Holder for one ultrasonic sensor board on a robot's shelf. Nine are needed a year, for indoor use.

Datum: shelf top z = 0, board's front face y = 0, y inward, x sideways; mm.

- Board: 45.7 × 21.3 × 1.6, upright, centred at z 13.5, with parts 1.6 high on its back. Its 2.2 × 9.5 screws enter from the front at (x 20.3, z 21.75) and (x −20.3, z 5.25).
- Two sensor cans stand 12.5 forward of the board.
- Shelf: 3 thick, with a 3.4 hole at y 12 for a 2.9 × 13 screw from below, and a 4 hole at y −6.
- Direction must be fixed by these two holes.
- Neighbours stand at 45° about an axis at y 67.5, which leaves 47 of width at y 10.
- A 3 mm lead runs inward at z 31.
- Load: the sensor's 9 g and the push of its plug.

Foot, back wall, bosses and peg point in three directions, and only nine are needed. Printing in PA12 powder makes them in one piece without tooling, and the nylon takes thread-forming screws.

The board stands on two 5 mm bosses, diagonal like its holes. The wall behind begins at y = 7.5 mm, so the parts on the board's back have 4.3 mm of air. It ends at y = 10 mm, which just covers the tip of a 9.5 mm screw. The wall is 46 mm wide, inside the neighbours' limit, and 24.5 mm high, so the lead passes above it.

A 3.6 mm peg and one screw fix the direction. The peg is 2.5 mm long and doesn't come through the shelf. The screw enters an 11 mm lug behind the wall, deep enough for the 10 mm left above the shelf. The foot runs forward under the cans to their front.

CAD program (FreeCAD, mm):

```python
"""Sonar mount. Stands on the shelf with the sonar's face on y = 0; a peg and one screw from below hold it."""

import FreeCAD as App
import Part
from FreeCAD import Vector

ACRYLIC = 3
PCB = 1.6
PILOT = {2.2: 1.7, 2.9: 2.3}  # holes for thread-forming screws
EDGE = 0.5  # chamfer of the peg's lower end
PRINT_PLAY = 0.4
SONAR_Z = 13.5
SONAR_HOLE_X = 20.3
SONAR_HOLE_Y = 8.25
CAN_H = 12.5
SONAR_HOLES = [(s * SONAR_HOLE_X, s * SONAR_HOLE_Y) for s in (1, -1)]
MOUNT_W, MOUNT_FOOT_W, MOUNT_FOOT_T, MOUNT_H, MOUNT_GAP, MOUNT_T = 46, 42, 2, 24, 7.5, 2.5
LUG_Y, LUG_D, LUG_H, PEG_Y, PEG_HOLE = 12, 7, 11, -6, 4

back = MOUNT_GAP + MOUNT_T
foot = Part.makeBox(MOUNT_FOOT_W, back + CAN_H, MOUNT_FOOT_T, Vector(-MOUNT_FOOT_W / 2, -CAN_H, 0))
wall = Part.makeBox(MOUNT_W, MOUNT_T, MOUNT_H + 0.5, Vector(-MOUNT_W / 2, MOUNT_GAP, 0))
lug = Part.makeBox(LUG_D, LUG_Y - back, LUG_H, Vector(-LUG_D / 2, back, 0))
lug_end = Part.makeCylinder(LUG_D / 2, LUG_H, Vector(0, LUG_Y, 0))
holes = [Part.makeCylinder(PILOT[2.9] / 2, LUG_H, Vector(0, LUG_Y, 0))]

peg_h = ACRYLIC - 0.5
peg = Part.makeCylinder((PEG_HOLE - PRINT_PLAY) / 2, peg_h, Vector(0, PEG_Y, -peg_h))
peg = peg.makeChamfer(EDGE, [e for e in peg.Edges if abs(e.CenterOfMass.z + peg_h) < 0.01])

bosses = []
for x, y in SONAR_HOLES:
    base = Vector(x, back, SONAR_Z + y)
    bosses.append(Part.makeCylinder(2.5, back - PCB, base, Vector(0, -1, 0)))
    holes.append(Part.makeCylinder(PILOT[2.2] / 2, back, base, Vector(0, -1, 0)))

mount = foot.multiFuse([wall, lug, lug_end, peg] + bosses).removeSplitter()
for hole in holes:
    mount = mount.cut(hole)

result = mount.removeSplitter()
Part.show(result)
```
